The gear chamber of a window motor needs a lid that keeps out rain for the car's life and carries a rubber lip seal round the turning output hub. Heights are from the ledge on which the lid sits.

- Housing: black PBT-GF30. Its rebate is 66.6 mm across and 2 mm deep, over a ledge that starts at radius 31.5. A key 5.5 mm wide projects inward to radius 32.6.
- Gear wheel: radius 28.5, top at −1.5.
- Output disc: radius 22.6, top at 1.3. Its hub is 22.8 mm across.
- Lip seal: outside 27 mm, 2.8 mm high, its top at 5.8.
- The cable drum turns above 7.5.
- −40 to 80 °C, grease inside, water outside. 200,000 a year.

A joint that must stay tight for life without a gasket is best welded, and a weld wants one resin on both sides. The cover is therefore PBT-GF30 like the housing, injection moulded.

The rim is a 2 mm plate, 66.4 mm across, flush with the rebate, and notched for the key. The weld is ultrasonic, and a flat underside would give it nothing to start the melt, and would not weld tight. A pointed ridge therefore runs all round the underside at radius 32, 0.6 mm wide and 0.5 mm high; it passes inside the key and melts away on the ledge. A flat lid would foul the output disc, which stands 1.3 mm above the ledge. The middle is raised 1.8 mm, leaving 0.5 mm over the disc, and the plate stays 2 mm thick there.

A neck rises to 5.8 mm, clear of the drum. Its top is counterbored 27 mm wide and 2.8 mm deep for the seal. Below that the 24.8 mm bore leaves a shoulder under the rubber and 1 mm round the hub. The gate sits on the inner face over the wheel's edge, where 1.5 mm of room takes its stub. The top also carries a low ridge and a ring of 18 shallow dimples.

The model, in CadQuery:

```python
"""Cover. Its underside lies on z = 0, in the cup's rebate."""

import cadquery as cq

PLAY = 0.1
WALL = 2
CUP_R = 34.6
CUP_TOP = 26.5
COVER_R, STEP_R, STEP_H, RIDGE_R, KEY = 33.2, 25.5, 1.8, 22.5, (5.5, 0.6)
DIMPLES, DIMPLE_R, DIMPLE_D, DIMPLE_H = 18, 28, 1.2, 0.3
WELD_R, WELD_W, WELD_H = 32, 0.6, 0.5  # the pointed ridge under the rim, which melts away on the ledge
NECK_D = 29.5
NECK_TOP = 30.3
NECK_BORE = 24.8
LIP_SEAL_D = 27
LIP_SEAL_H = 2.8


def turned(*points):
    """An outline of (radius, height), revolved about z."""
    return cq.Workplane("XZ").polyline(points).close().revolve(360, (0, 0, 0), (0, 1, 0))


top, neck = WALL + STEP_H, NECK_TOP - CUP_TOP + WALL
cover = turned((STEP_R - WALL, 0), (WELD_R - WELD_W / 2, 0), (WELD_R, -WELD_H), (WELD_R + WELD_W / 2, 0), (COVER_R, 0),
               (COVER_R, WALL), (STEP_R, WALL), (STEP_R - 0.2, top), (RIDGE_R + 0.5, top), (RIDGE_R, top + 0.3), (RIDGE_R - 0.5, top),
               (NECK_D / 2, top), (NECK_D / 2 - 0.1, neck), (LIP_SEAL_D / 2, neck), (LIP_SEAL_D / 2, neck - LIP_SEAL_H), (NECK_BORE / 2, neck - LIP_SEAL_H),
               (NECK_BORE / 2, STEP_H), (STEP_R - WALL - 0.2, STEP_H))

key_y = COVER_R - KEY[1] - PLAY
keyway = (
    cq.Workplane("XY", origin=(0, key_y, 0))
    .box(KEY[0] + 2 * PLAY, CUP_R - key_y, WALL, centered=(True, False, False))
)
dimples = (
    cq.Workplane("XY", origin=(0, 0, WALL))
    .polarArray(DIMPLE_R, 90, 360, DIMPLES)
    .circle(DIMPLE_D / 2)
    .extrude(-DIMPLE_H)
)

result = cover.cut(keyway).cut(dimples)
```
